Ten stud welding heads a year need an armature that lifts the weld piston when a coil of 520 turns and 3 ohms fires at 24 V. Cold, that is 8 A and 4,160 ampere-turns. The armature stands on a plastic plug with a 10 mm pilot bore, 2.2 mm deep, and an M4 thread in the middle. From that plug's face upward, a pole ring lies at 7 to 12 mm and the coil at 12 to 41 mm, both with 19 mm bores. An 18 mm core faces down at 29 mm, and can be set up to 30. The armature rises 5 mm to meet it, or 6 at the highest setting, with a 0.2 mm brass ring, 12 x 18 mm, between them. The last 4 mm at most are pulled by the coil, against about 43 N. A spring 10 mm across and 33 long reaches 8 mm into the core and drives the piston back down.

Soft free-cutting steel carries the flux and turns easily. The body is 18 mm across, so it clears the ring and coil by 0.5 mm all round. It is 23.8 mm long, and the brass ring makes up 24. Even 6 mm up, its lower end is still below the pole ring's upper face, and flux can cross there.

A 2 mm stem centres it on the plug, and an M4 screw through the middle holds it. An 11 mm bore, 19.8 mm deep, takes the spring, with the screw's head inside the coils. A 3 mm cross hole lets air out of this hollow as the faces close.

Inside its chamfer, the end face keeps 132 mm². Over 4 mm and the brass ring, the cold coil's pull is µ₀ × 4,160² × A / (2 × 4.2²) = 81 N. That beats 43 N. But 100 K warmer, the coil has 1.39 times the resistance and gives only 3,000 ampere-turns. The pull is then 42 N, which is just too little. So the coil's thermal cut-out must open by 60 K, where 1.23 times the resistance still leaves 3,370 ampere-turns and 53 N, and the lift is to be tested with the coil that warm.

CAD program (CadQuery, mm):

```python
"""Armature."""

import cadquery as cq

CLEARANCE = {3: 3.4, 4: 4.5, 5: 5.5, 6: 6.6, 8: 9}
TOMMY_HOLE = 3
LEAD_IN = 0.5
SLIP = 0.04  # a sliding shaft is this much under its bore
ARMATURE_D, ARMATURE_L, ARMATURE_PILOT, ARMATURE_STEM, SHIM_T = 18, 24, 10, 2, 0.2
SPRING_D = 10
SPRING_SEATS = (20, 8)


stem = (
    cq.Workplane("XY")
    .circle((ARMATURE_PILOT - SLIP) / 2)
    .extrude(-ARMATURE_STEM)
    .faces("<Z")
    .chamfer(LEAD_IN)
)
bore = (
    cq.Workplane("XY", origin=(0, 0, -ARMATURE_STEM))
    .circle(CLEARANCE[4] / 2)
    .extrude(ARMATURE_STEM + ARMATURE_L)
)
spring_seat = (
    cq.Workplane("XY", origin=(0, 0, ARMATURE_L))
    .circle((SPRING_D + 1) / 2)
    .extrude(-SPRING_SEATS[0])
)
vent = (
    cq.Workplane("YZ", origin=(0, 0, 10))
    .circle(TOMMY_HOLE / 2)
    .extrude(ARMATURE_D, both=True)
)

armature = (
    cq.Workplane("XY")
    .circle(ARMATURE_D / 2)
    .extrude(ARMATURE_L - SHIM_T)
    .edges("%CIRCLE")
    .chamfer(LEAD_IN)
    .union(stem)
    .cut(bore)
    .cut(spring_seat)
    .cut(vent)
)

result = armature
```
